The belt that turns our wafer chuck is tightened by drawing its motor plate along slots. I need the fixed block that the tensioning screw pulls against.

Heights count from the top of the cast table, distances from the motor's axis, away from the chuck. The motor plate is 10 mm thick, lies on the table and ends at 50 mm. In the middle of that edge, 5 mm up, is an M5 thread for the screw. The plate moves 3 mm each way. The table offers two M5 threads, 13 mm deep, at 66 mm and 15 mm to each side of the middle.

The chuck's pulley has a pitch radius of 57.3 mm and sees 65 N m at most, so the belt is tightened until it pulls the plate with 65 / 0.0573 = 1.13 kN. Once the belt is tight, the plate is clamped by screws of its own. The place is under a cover and normally dry. 40 a year.

A piece of bright C45 square bar does this job: 14 × 14 mm, sawn to 46 mm, with three drilled holes, then blackened. No face needs milling.

Two 5.5 mm holes go down to the table's threads. The third crosses between them, 5 mm up, exactly in line with the thread in the plate's edge, so the screw pulls straight. An M5 head is 8.5 mm across and clears the table there by 0.75 mm.

The low pull also keeps the block from tipping. 1.13 kN × 5 / 7 asks only 0.8 kN of the two holding screws together.

Between them the block bends like a beam of 30 mm span. 1,134 × 30 / 4 = 8.5 N m, on the 8.5 × 14 mm of metal left beside the cross hole, gives 31 MPa.

Its near face stands 9 mm from the plate's edge. When the plate has moved its full 3 mm, 6 mm remain.

The part in FreeCAD (millimetres):

```python
"""Tension block. Origin: on the table, under the block's middle, 66 from the motor's axis; y points away from the chuck."""

import FreeCAD as App
import Part
from FreeCAD import Vector


def both(u, *vs):
    """A pattern that is symmetric about the middle: -u and +u at each v."""
    return [(side * u, v) for v in vs for side in (-1, 1)]


MOTOR_PLATE_T = 10
TENSION_BLOCK = (46, 14, 14)
TENSION_BLOCK_SCREWS = both(15, 0)
METRIC = {3: (0.5, 3.4, 5.5, 2.5), 4: (0.7, 4.5, 7, 3), 5: (0.8, 5.5, 8.5, 4), 6: (1, 6.6, 10, 5), 8: (1.25, 9, 13, 6),
          10: (1.5, 11, 16, 8), 12: (1.75, 13.5, 18, 10), 16: (2, 17.5, 24, 14)}
ALONG = {"X": Vector(1, 0, 0), "Y": Vector(0, 1, 0), "Z": Vector(0, 0, 1)}


def clearance(m, length, start, axis="Z"):
    return Part.makeCylinder(METRIC[m][1] / 2, length, start, ALONG[axis])


w, d, h = TENSION_BLOCK
part = Part.makeBox(w, d, h, Vector(-w / 2, -d / 2, 0))
for x, y in TENSION_BLOCK_SCREWS:
    part = part.cut(clearance(5, h, Vector(x, y, 0)))
part = part.cut(clearance(5, d, Vector(0, -d / 2, MOTOR_PLATE_T / 2), "Y"))

result = part
Part.show(result)
```
